- Covers the gap between the first two drive rows, so that cooling air goes through the drives and not over them.
- Datum: x from the enclosure's centre plane, y from the grille's front, z from the underside.
- Two supporting flanges with tops at z 170.8: one from x 28 to 40, one from x 201 to 216. Each has a tapped M3 collar at y 126, at x 35 and x 209.
- Parts of the drive rows rise to z 172 ahead of y 116 and behind y 137.3.
- Side wall's inner face: x 216.8.
- A lid slides over with its underside at z 173.8; nothing may catch on it.
- Load: light finger pressure with the lid clear.
- One on each side of the centre: 8,000 a year.

Everything here lies flat, so the cover can be a plain strip with no bends. I use 1.21 mm galvanised steel, which on flanges at z 170.8 brings its top to z 172, level with the drive rows and 1.8 mm under the lid.

The strip is 188.8 x 19 mm. That leaves about 1.5 mm to the front row and 0.8 mm to the next, enough for assembly tolerance with little air lost.

Ordinary screw heads would stand up into the lid's path. The two holes, 174 mm apart, are countersunk for 5 mm heads; the cone is 0.9 mm deep and stays within the sheet. The holes are symmetrical about mid-length, so one piece serves both sides of the enclosure. A progressive die countersinks and blanks it in one pass.

The model, in CadQuery:

```python
"""Front cover. x is measured from the cover's mid-length, which sits 122 mm to either side of the enclosure's centre plane; y and z are the enclosure's."""

import cadquery as cq

T = 1.21
M3 = 3
FLAT_HEAD = 5
SIDES = (1, -1)
LOW_X = 216
DECK = 172
LEDGE = DECK - T  # covers lie on flanges of this height
BEAM_Y = 622
PITCH = 28.5
LANES = 6
CAGE_W = LANES * PITCH
DUCT_X = LOW_X - T - 16
CHANNEL_X = DUCT_X - CAGE_W - 0.2
COVERS = [(117.5, 136.5, 126), (583, BEAM_Y - 1, 596)]
COVER_SCREWS_X = (35, 209)

k = 0

y0, y1, y = COVERS[k]
half, middle = (COVER_SCREWS_X[1] - COVER_SCREWS_X[0]) / 2, sum(COVER_SCREWS_X) / 2

cover = (
    cq.Workplane("XY", origin=(0, (y0 + y1) / 2, LEDGE))
    .box(2 * (middle - CHANNEL_X), y1 - y0, T, centered=(True, True, False))
    .copyWorkplane(cq.Workplane("XY", origin=(0, y, DECK)))
    .pushPoints([(s * half, 0) for s in SIDES])
    .cskHole(M3 + 0.2, FLAT_HEAD, 90)
)

result = cover
```
